Hair and grit wind round the side brushes of a robot vacuum and creep up the shaft into its plain bearing. This part keeps them out.

- The shaft is upright, about 7.8 mm thick here, and turns at 125 rpm.
- Above is the fixed end of the gearbox's neck: a flat ring, 15.6 mm outside, with a 9 mm hole.
- Below is the brush hub's flat top, 11.6 mm across, which turns with the shaft.
- 1.1 mm lies between the two faces; the hub's rim leaves 26 mm of room across.
- The brush motor has little torque to spare, so drag must be close to nothing.
- Two in each robot, 100,000 a year.

A rubber lip would seal better, but it would rub on the shaft all the time, and the motor can't spare the torque. Felt catches hair and fine dust even when it only lies close to the moving faces.

I cut it from 1 mm sheet with a steel-rule die. In the 1.1 mm gap that leaves 0.1 mm above the turning hub. The hole is 8.1 mm, about 0.15 clear of the shaft all round, and smaller than the neck's 9 mm hole, so the felt covers that opening. At 15 mm outside it stays within the neck's 15.6 mm face, to which it is glued, and it reaches past the edge of the 11.6 mm hub top. Dirt has to cross the narrow gap under the felt before it gets to the shaft.

The model, in build123d:

```python
"""Felt washer."""

from build123d import *

DRAFT = 1
JOURNAL = 8


def circle(d, x=0, y=0):
    return Face(Wire.make_circle(d / 2, Plane((x, y, 0))))


def prism(face, z0, z1, draft=0):
    """The outline lies at z0 and narrows toward z1 by the draft."""
    solid = Solid.extrude(Pos(0, 0, z0) * face, (0, 0, z1 - z0))
    sides = [f for f in solid.faces() if abs(f.normal_at().Z) < 0.5]
    return solid.draft(sides, Plane((0, 0, z0), z_dir=(0, 0, z1 - z0)), draft) if draft else solid


def pad(outlines, z0, z1, draft=DRAFT, mode=Mode.ADD):
    """Extrudes outlines from z0 to z1 into the piece being built; walls to 3 mm take no draft."""
    faces = [f for o in (outlines if isinstance(outlines, list) else [outlines]) for f in o.faces()]
    add([prism(f, z0, z1, draft if abs(z1 - z0) > 3 else 0) for f in faces], mode=mode)


with BuildPart() as washer:
    pad(circle(15) - circle(JOURNAL + 0.1), 0, 1)

result = washer.part
```
